A driverless floor scrubber stops when rubber contact strips round its front are pressed. The strips are soft and need a firm back. Coordinates: floor under the drive axle, y forward, z up.

1. The chassis deck is 4 mm steel, z 206 to 210, 536 wide. Its front edge is at y 452, its front corners have a 127 radius.
2. Upper strip: 56 high, centred at z 165, from y 115 on one side round the front to y 115 on the other. It is glued on.
3. Lower strip: 56 high, centred at z 68, across the front and 29° round each corner. Also glued.
4. A 4 mm lead passes inward from the upper strip at the left side, y 290. Another joins both strips at x -100.
5. A castor sweeps a 68 mm radius about x 0, y 382, up to z 75. The drive tyres reach y 100.
6. A push of 300 N may land anywhere on a strip.
7. Wet floor. 300 a year.

Both strips follow the deck's edge, so one sheet can back them: 4 mm S235, laser-cut flat and rolled round the corners. It hugs the deck's edge, which gives a long weld line and leaves about 2 mm to the castor's sweep.

The upper band runs from z 115 to the deck's top at 210. Below it only the front goes on down, to z 35, as an apron for the lower strip. It runs 30° round each corner.

Those wrapped ends matter. Where the apron begins, 300 N at the strip's lower edge, z 40, bends it with 300 x 75 = 22,500 N mm. The 282 mm flat alone would see 30 MPa, and the ends make the section about 21 mm deep. The upper band runs on along both sides.

A push on one spot sets the thickness. Taken as a beam 80 high and 282 long with both ends held fast, an apron of 2 mm sheet would give 300 x 282³ / (192 x 210,000 x 53) = 3.1 mm in the middle, and meet the castor when that points forward. At the upper band's rear ends, 300 N at z 137 acts 69 mm below the deck and spreads over about 69 mm of band: in 2 mm sheet 20,700 / 46 = 450 MPa, and S235 yields at 235. In 4 mm sheet the apron gives 0.4 mm, or 1.6 mm if its ends are taken as hinged, and the band's ends see 20,700 / 184 = 113 MPa. The added 2 mm lies on the outside, so the castor keeps its gap, and both strips stand 2 mm further out.

Three 8 mm holes pass the leads. The piece is too long for our tumbler, so its edges are brushed before the powder coat.

CAD program (CadQuery, mm):

```python
"""Bumper carrier; z = 0 is the lower edge of its upper band, 115 above the floor."""

import math
import cadquery as cq

BODY_FOOT = 210
DECK_W = 536
DECK_FRONT = 452
DECK_FRONT_R = 127
BUMPER_LOW = 115
BUMPER_FROM = 115
BUMPER_T = 4  # outward from the deck's edge; at 2, a push would bend the apron into the front castor
EDGE_Z = 165
APRON_LOW, APRON_ANGLE, TOE_Z, TOE_LEAD_X = 35, 30, 68, -100  # ahead of the front castor, a second edge feels a shoe
EDGE_HOLE = 8
EDGE_LEAD_Y = 290
polar = lambda r, angle, x=0, y=0: (x + r * math.cos(math.radians(angle)), y + r * math.sin(math.radians(angle)))


def deck(out, height):
    """The deck's outline, grown by out, as a block with round front corners."""
    return (
        cq.Workplane("XY")
        .center(0, (BUMPER_FROM + DECK_FRONT + out) / 2)
        .rect(DECK_W + 2 * out, DECK_FRONT + out - BUMPER_FROM)
        .extrude(height)
        .edges("|Z and >Y")
        .fillet(DECK_FRONT_R + out)
    )


def bumper_run(height):
    return deck(BUMPER_T, height).cut(deck(0, height))


def front_sector(angle, height):
    """The bumper's front, and so many degrees round both corners."""
    corner = (DECK_W / 2 - DECK_FRONT_R, DECK_FRONT - DECK_FRONT_R)
    x, y = polar(2 * DECK_FRONT_R, 90 - angle, *corner)
    return cq.Workplane("XY").polyline([corner, (x, y), (-x, y), (-corner[0], corner[1])]).close().extrude(height)


apron = bumper_run(APRON_LOW - BUMPER_LOW).intersect(front_sector(APRON_ANGLE, APRON_LOW - BUMPER_LOW))
carrier = bumper_run(BODY_FOOT - BUMPER_LOW).union(apron)

# the safety edges' leads
side_lead = (
    cq.Workplane("YZ", origin=(-DECK_W / 2, EDGE_LEAD_Y, EDGE_Z - BUMPER_LOW))
    .circle(EDGE_HOLE / 2)
    .extrude(12, both=True)
)
front_leads = (
    cq.Workplane("XZ", origin=(0, DECK_FRONT, 0))
    .pushPoints([(TOE_LEAD_X, z - BUMPER_LOW) for z in (TOE_Z, EDGE_Z)])
    .circle(EDGE_HOLE / 2)
    .extrude(12, both=True)
)
carrier = carrier.cut(side_lead).cut(front_leads)

result = carrier
```
